Four of these keep a laptop stand off the desk and stop it from slipping. Datum: the socket's end face, z = 0, with z up into the socket.

- Fits a round plastic socket, 8.6 mm bore and 11.4 mm outside, more than 10 mm deep. The bore narrows slightly inwards.
- Goes in by hand, without glue or screws, and stays in when the stand is dragged.
- Keeps the socket at least 3 mm off the desk.
- Carries up to 35 N.
- The stand slopes by 4.7° or 12°, so the foot never meets the desk squarely.
- Must not mark furniture.
- 400,000 a year.

Grip and a push fit both point to rubber, compression moulded in a tool that parts at the foot's shoulder.

The stem is 8.9 mm across, 0.3 mm more than the bore, and 6 mm long. A 4 mm hole down its middle lets it squeeze inwards as it enters, and its top edge is rounded to find the socket.

Below the shoulder the foot is 12 mm across, so it just covers the socket's end, and 4 mm high. Its lower edge has a radius of 3.5 mm. At either slope the stand therefore rests on a rounded surface instead of a sharp rim.

CAD program (CadQuery, mm):

```python
"""Foot."""

import cadquery as cq

SOCKET_BORE = 8.6
FOOT_D = 12
FOOT_H = 4
STEM_H = 6

stem = SOCKET_BORE / 2 + 0.15

result = (
    cq.Workplane("XZ")
    .moveTo(0, -FOOT_H)
    .lineTo(FOOT_D / 2 - 3.5, -FOOT_H)
    .tangentArcPoint((FOOT_D / 2, -FOOT_H + 3.5), relative=False)
    .lineTo(FOOT_D / 2, 0)
    .lineTo(stem, 0)
    .lineTo(stem, STEM_H - 1)
    .tangentArcPoint((stem - 1, STEM_H), relative=False)
    .lineTo(2, STEM_H)
    .lineTo(2, 1)
    .tangentArcPoint((1, 0), relative=False)
    .lineTo(0, 0)
    .close()
    .revolve(360, (0, 0, 0), (0, 1, 0))
)
```
